- Holds the wing's two skins apart and passes their air load to the spar.
- Datum: leading edge and flat underside; mm aft and up.
- Wing outline, from the underside at 37.1 aft, forward round the nose and back: R180/10.5°, R4.5/129.5°, R42/25°, R180/15.5°, R590/11°, with 0.6 straights between; chord 245.
- Skins are 0.5 thick inside that outline; allow 0.1 for glue.
- A solid leading-edge strip ends 7 aft.
- The spar is a 16 tube, centred 72 aft and 13 up.
- Ribs stand 39 apart, so each takes about 4.5 N in a 5 g pull-up.
- Dry inside the wing, but damp air gets in.
- 14 in each aircraft, 1,400 a year; weight matters more than strength.

With 4.5 N to carry, this rib is mostly a shape to glue skins to. It is laser-cut from 1.5 mm birch plywood, which needs no tool at 1,400 a year and gives each skin a 1.5 mm glue edge.

The outline sits 0.6 mm inside the wing's surface, for skin and glue. It starts 7.1 mm aft, behind the leading-edge strip, and ends where it is still 1.2 mm deep, since a feather edge in plywood would break.

Six windows take out what isn't needed. They leave a 2.5 mm cap under each skin and 4 mm posts between neighbouring windows, with 2.5 mm corner radii against splitting. Round the 16.2 mm spar hole the web stays whole, 26 mm long, with at least 4 mm of wood on every side.

CAD program (build123d, mm):

```python
"""Centre rib."""

import math
from build123d import *

BOND = 0.1
RIB = 1.5
CHORD = 245
SKIN = 0.5
FLAT_FROM, LAND, RUN_OUT = 37.1, 0.6, 65.9
NOSE_STRIP = 7
FOIL_ARCS = [(180, 10.5), (4.5, 129.5), (42, 25), (180, 15.5), (590, 11)]
SPAR_AT = (72, 13)
SPAR_D = 16
RIB_BAYS, RIB_CAP, RIB_CORNER = [(12, 33), (37, 59), (85, 108), (112, 134), (138, 160), (164, 183)], 2.5, 2.5  # a rib's windows along the chord, the strip that they leave under each skin, their corners


def way(angle):
    return Vector(math.cos(math.radians(angle)), math.sin(math.radians(angle)))


def foil_edges(inset=0):
    """The wing's outline in XY from the lower trailing edge round to the upper one, and its last point."""
    at, heading = Vector(FLAT_FROM, inset), 180
    edges = [Edge.make_line((CHORD, inset), at)]
    for k, (radius, angle) in enumerate(FOIL_ARCS):
        end = at + way(heading - angle / 2) * 2 * (radius - inset) * math.sin(math.radians(angle / 2))
        edges.append(Edge.make_tangent_arc(at, way(heading), end))
        heading -= angle
        at = end + way(heading) * (LAND if k < len(FOIL_ARCS) - 1 else RUN_OUT)
        edges.append(Edge.make_line(end, at))
    return edges, at


def foil(inset=0):
    """The wing's section in XY; inset, it ends where it is 1.2 deep."""
    edges, end = foil_edges(inset)
    if inset > 0:
        slope = way(180 - sum(angle for _, angle in FOIL_ARCS))
        end += slope * ((inset + 1.2 - end.Y) / slope.Y)
        edges = [Edge.make_line((end.X, inset), (FLAT_FROM, inset)), *edges[1:-1], Edge.make_line(edges[-1] @ 0, end)]
    return Face(Wire([*edges, Edge.make_line(end, edges[0] @ 0)]))


INSIDE = SKIN + BOND
end = CHORD
holes = ()

within = foil(INSIDE + RIB_CAP)
post = lambda x: [(x, v.Y) for v in (within & Edge.make_line((x, -1), (x, 40))).vertices().sort_by(Axis.Y)]
bays = [[*post(front), *post(rear)[::-1]] for front, rear in RIB_BAYS]
with BuildSketch() as windows:
    for corners in bays:
        Polygon(*corners[::-1], align=None)
    fillet(windows.vertices(), RIB_CORNER)
with BuildPart() as plate:
    with BuildSketch():
        add(foil(INSIDE))
        with Locations((end, 0)):
            Rectangle(end - NOSE_STRIP - BOND, 60, align=(Align.MAX, Align.CENTER), mode=Mode.INTERSECT)
        add(windows.sketch, mode=Mode.SUBTRACT)
        for x, z, d in [(*SPAR_AT, SPAR_D + 2 * BOND), *holes]:
            with Locations((x, z)):
                Circle(d / 2, mode=Mode.SUBTRACT)
    extrude(amount=RIB)

result = plate.part
```
